Hirers' fingers and loose screws must stay out of the belt stage between a servo motor and a drive shaft. Design its guard.

Measure heights from the drive shaft's axis and depth from the back of the plate that carries the motor. That plate is 10 thick, 64 wide and reaches from height -32 to 116. Its edges have M3 threads at depth 7: heights 0 and 80 on the left, 45 and 80 on the right. In the middle of its top edge, at depth 6, a 5.5 mm hole lets a key down to the upper pulley's set screw. The lower pulley with its belt is 59 mm across, centred on zero, and the screw in its end reaches depth 37. The upper pulley is smaller and shallower, at height 80.

The guard carries no load, but it will be bumped and leaned on. It must come off with one hand tool. 500 a year; overall depth no more than 45.

This is a five-sided lid, folded from one blank of 1 mm DC01 steel and painted. Steel this thin takes knocks well once it is folded into a box, and no press tool is needed.

It is 66 wide and 150 high outside, which is the 64 × 148 plate plus the sheet on every side. The belt has 2.5 mm on each side. The depth is 39.5, which leaves 1.5 mm between the face and the screw in the shaft's end.

The two long sides reach right over the plate's edges, and their 3.4 mm holes meet the four M3 threads. The bottom side stops 0.2 mm from the plate's front, so only a narrow seam is left there. Top and bottom are also cut 0.2 mm clear of the long sides at each corner, which lets all four fold up without touching; the seams, and the small reliefs at the face's corners, are too narrow for an M3 screw or a finger.

The key hole in the plate's top edge is not, so the top side reaches right over that edge, to depth 0. If it ended at depth 10.2 like the bottom, it would leave the hole open, and a loose M3 set screw could drop through its 5.5 mm to the upper pulley. The hole lies between depths 3.25 and 8.75, so the top covers all of it, and no separate plug can get lost. The key goes in with the guard off.

The model, in build123d:

```python
"""Belt box. Folded from one blank; the corners are closed seams, not rounds.

The origin is the middle of the face's outside, at height 42 and depth 39.5; y runs toward the plate and z up.
"""

import math
from build123d import *

PX = (1, 0, 0)
PY = (0, 1, 0)
SIDES = (-1, 1)
CLEAR = {3: 3.4, 4: 4.5, 5: 5.5}
SHEET_T, BEND_R = 1, 1
BOX_W, BOX_H, BOX_D, BOX_SEAM = 66, 150, 39.5, 0.2
MOTOR_PLATE_T = 10
BOX_MIDDLE = (BOX_H - BOX_W) / 2
BOX_SCREW_Y = -7
BOX_SCREWS = [(-1, 0), (-1, 80), (1, 45), (1, 80)]  # side, height


def facing(way, point=(0, 0, 0)):
    """A place whose z points that way."""
    return Plane(origin=point, x_dir=PY if way[0] else PX, z_dir=way).location


def both_sides(flank):
    """An outline from its half at +x in the sketch."""
    return [*flank, *[(-p[0], *p[1:]) for p in reversed(flank)]]


def near(vertices, points):
    return [v for v in vertices if any(math.dist((v.X, v.Y), p[:2]) < 1e-4 for p in points)]


def u_section(width, leg):
    """A channel of sheet with its back on the sketch's x axis."""
    outer, inner = both_sides([(width / 2, 0)]), both_sides([(width / 2 - SHEET_T, SHEET_T)])
    with BuildSketch() as section:
        Polygon(*both_sides([outer[0], (width / 2, leg), (width / 2 - SHEET_T, leg), inner[0]]), align=None)
        fillet(near(section.vertices(), outer), BEND_R + SHEET_T)
        fillet(near(section.vertices(), inner), BEND_R)
    return section.sketch


BOX_END_D = BOX_D - MOTOR_PLATE_T - BOX_SEAM  # the bottom ends at the plate's face; the top goes on over the key hole
BOX_RELIEF = BEND_R + 1.5 * SHEET_T

t = SHEET_T
with BuildPart() as box:
    with BuildSketch(Plane.XY):
        add(u_section(BOX_W, BOX_D))
    extrude(amount=BOX_H / 2 - BOX_RELIEF, both=True)
    with BuildSketch(Plane.ZY):
        add(u_section(BOX_H, BOX_END_D))
    extrude(amount=BOX_W / 2 - BOX_RELIEF, both=True)
    with Locations([(s * (BOX_W - t) / 2, BOX_RELIEF, 0) for s in SIDES]):
        Box(t, BOX_D - BOX_RELIEF, BOX_H, align=(Align.CENTER, Align.MIN, Align.CENTER))
    for s, depth in zip(SIDES, (BOX_END_D, BOX_D)):  # bottom, top
        with Locations((0, BOX_RELIEF, s * (BOX_H - t) / 2)):
            Box(BOX_W - 2 * (t + BOX_SEAM), depth - BOX_RELIEF, t, align=(Align.CENTER, Align.MIN, Align.CENTER))
    with Locations([facing((s, 0, 0), (s * BOX_W / 2, BOX_D + BOX_SCREW_Y, z - BOX_MIDDLE)) for s, z in BOX_SCREWS]):
        Cylinder(CLEAR[3] / 2, t, align=(Align.CENTER, Align.CENTER, Align.MAX), mode=Mode.SUBTRACT)

result = box.part
```
